- Purpose: keep radio noise from the processor and speed controllers below out of a quadcopter's GPS antenna.
- Datum: the middle of the GPS module, which is 36 mm square and looks up.
- It lies flat under the module, with a 0.5 mm insulating film between them.
- Four 2.2 mm screws, with heads 4.2 mm across, pass up through it, the film and the module on a 30 mm square into the body's lid.
- The antenna's feed pin is soldered through the module at the middle and must not touch it.
- A thin wire earths it at the module's plug.
- The dome closes in at the corners: nothing beyond 29 mm from the middle.
- Inside the hull, -10 to 50 °C; 10,000 a year.

A flat sheet of earthed copper does this job, and copper takes solder, so the earth wire can go straight onto it. At GPS frequency the current runs in the outer few micrometres; the 0.3 mm thickness is there to keep the sheet flat under the screw heads.

I make it 42 mm square, 3 mm past the module on every side, so that noise has further to go round the edge. Corners of 4 mm radius bring the diagonal reach to 28 mm, inside the dome.

Four 2.5 mm holes clear the screws, whose heads bear on the copper and clamp the whole stack. A 4 mm hole in the middle keeps the sheet away from the feed pin. Outline and holes are punched together in a compound die, which keeps them true to each other and the sheet flat.

The part in OpenSCAD (millimetres):

```openscad
// GPS shield.

$fn = 96;

CLEAR = 2.5;
GPS_HOLES = 30;
SHIELD_SIZE = 42;
SHIELD_T = 0.3;
FEED_RELIEF = 4;
CORNER_R = 4;

eps = 0.01;

module shield_outline() {
    offset(r = CORNER_R)
        square(SHIELD_SIZE - 2 * CORNER_R, center = true);
}

module hole(d) {
    translate([0, 0, -eps])
        cylinder(d = d, h = SHIELD_T + 2 * eps);
}

difference() {
    linear_extrude(height = SHIELD_T)
        shield_outline();

    for (x = [-GPS_HOLES / 2, GPS_HOLES / 2], y = [-GPS_HOLES / 2, GPS_HOLES / 2])
        translate([x, y, 0])
            hole(CLEAR);

    // The hole in the middle clears the patch antenna's feed pin.
    hole(FEED_RELIEF);
}
```
